A holding brake's friction disc must turn with the motor shaft yet slide freely along it. This part joins the two. It carries up to 2.2 N m, in either direction, at about 90 C.

The shaft seat is 9.97 mm across and ends in front at a shoulder, the datum. A key, 3 x 3 x 6 mm, lies 1.8 mm deep in it, centred 3.5 mm behind the shoulder. The disc's boss, 24 mm across, starts at 2.1 mm; the disc's rear face lies at 7.4 mm, where the brake's armature begins. That has a 12 mm bore and moves up to 0.13 mm forward as the lining wears. The disc's opening will be moulded to match this part, with a funnel 20.4 mm wide in front.

At assembly the disc comes on from the rear, unseen, and up to 0.6 mm off centre. 20,000 a year.

A spline lets the disc slide and still carries torque both ways. Pressing and sintering form its teeth, chamfer and keyway in one stroke, which suits 20,000 a year; only the bore is reamed, to 10 mm. That leaves 0.03 mm on the diameter for adhesive, which takes the play out of the key.

There are twelve teeth, 16 mm across the roots and 19 mm across the tips. At 2.2 N m each carries about 21 N. The key sees 2.2 / 0.005 = 440 N on a straight flank of 3 x 1.2 mm, or 122 MPa, even without the adhesive. One tooth stands over the keyway, where the wall would otherwise be thinnest.

The hub is 7 mm long, so 0.4 mm remains to the armature when new and about 0.25 mm when worn. Its rear end is chamfered by 0.8 mm to lead the disc on, with a 0.2 mm flat at the tips so the punch has no feather edge.

The model, in CadQuery:

```python
"""Brake hub."""

import cadquery as cq

SPLINE_TEETH = 12
SPLINE_ROOT = 8
SPLINE_TIP = 9.5
HUB_BORE = 10
HUB_L = 7
HUB_CHAMFER = 0.8
HUB_KEY_W = 3
HUB_KEY_DEPTH = 1.8


def section(points):
    """A half section through (radius, z), revolved."""
    return cq.Workplane("XZ").polyline(points).close().revolve(360, (0, 0, 0), (0, 1, 0))


def spline(length):
    tooth = (
        cq.Workplane("XY")
        .polyline([(SPLINE_ROOT - 0.5, -1.4), (SPLINE_TIP, -0.9), (SPLINE_TIP, 0.9), (SPLINE_ROOT - 0.5, 1.4)])
        .close()
        .extrude(length)
    )
    body = cq.Workplane("XY").circle(SPLINE_ROOT).extrude(length)
    for i in range(SPLINE_TEETH):
        body = body.union(tooth.rotate((0, 0, 0), (0, 0, 1), i * 360 / SPLINE_TEETH))
    return body.edges("|Z").fillet(0.3)


def hub_bore(d, length):
    key = HUB_BORE / 2 - HUB_KEY_DEPTH + HUB_KEY_W + 0.2
    return (
        cq.Workplane("XY")
        .circle(d / 2)
        .extrude(length)
        .union(cq.Workplane("XY").box(key, HUB_KEY_W, length, centered=(False, True, False)))
    )


bore = HUB_BORE

foot, low = SPLINE_TIP - 0.2, HUB_L - HUB_CHAMFER
result = (
    spline(HUB_L)
    .cut(section([(foot - HUB_CHAMFER, HUB_L), (foot, low), (SPLINE_TIP + 1, low), (SPLINE_TIP + 1, HUB_L)]))
    .cut(hub_bore(bore, HUB_L))
)
```
